Design the guide in which a rubber track's idler slides for tensioning. A machine has two, so 600 are needed a year.

- Datum: the idler's axis with a new track. Distances run from it toward the middle of the machine.
- The sliding stem is 50 mm square. Wear strips make it 51.5 mm across in both directions.
- The stem leaves its fork at 164 mm and ends at 350 mm; a narrower pressure plate on its end reaches 356 mm. It moves 15 mm outward and 35 mm inward.
- The stem's axis is at the idler's height, 30 mm above a flat steel cap 100 mm wide, on which the guide stands.
- A threaded end plate closes the inner end and takes 1.5 kN of track preload.
- Climbing a log puts 1,700 N upward on the idler.
- Grit and water get in; the slide is greased.

With the idler fully inward, the fork reaches 199 mm and the pressure plate 391 mm. The guide therefore runs from 202 to 394 mm, which leaves 3 mm at each end and makes it 192 mm long.

Square tube, 60 × 60 × 4 mm, suits the stem once the weld bead inside it is removed. Its nominal 52 mm bore leaves 0.5 mm of play, and its 60 mm height puts the stem on the required axis when the tube stands on the cap. S235 is easily welded to cap and end plate.

The worst case is the idler fully out. The load then acts 217 mm from the tube's mouth, and 133 mm of stem remains inside. The inner end reacts with 1,700 × 217 / 133 = 2.8 kN and the mouth with 4.5 kN. A shorter overlap would raise both.

Sawing to length is not enough. Ordinary welded tube keeps a bead inside that can stand higher than the play, and mill tolerances of 0.6 mm on the outside and 0.4 mm on each wall can narrow the bore by 1.4 mm. The tube is therefore ordered with its inner bead removed, and each sawn piece must let a 51.8 mm square gauge, its corners rounded like the stem's, through before it is welded. Its bore stays bare, because paint would take up the play, and is greased.

CAD program (CadQuery, mm):

```python
"""Guide tube. X runs toward the middle of the machine, with the idler's axis at x = -594; the tube's own axis is y = z = 0."""

import cadquery as cq

GUIDE_X = (-392, -200)
GUIDE_W = 60
GUIDE_WALL = 4


def box_tube(x0, x1, w, h, wall):
    """A length of rectangular tube along x."""
    outer = cq.Workplane("YZ", origin=(x0, 0, 0)).rect(w, h).extrude(x1 - x0).edges("|X").fillet(1.5 * wall)
    inner = (
        cq.Workplane("YZ", origin=(x0, 0, 0))
        .rect(w - 2 * wall, h - 2 * wall)
        .extrude(x1 - x0)
        .edges("|X")
        .fillet(0.5 * wall)
    )
    return outer.cut(inner)


def make_guide_tube():
    return box_tube(*GUIDE_X, GUIDE_W, GUIDE_W, GUIDE_WALL)


result = make_guide_tube()
```
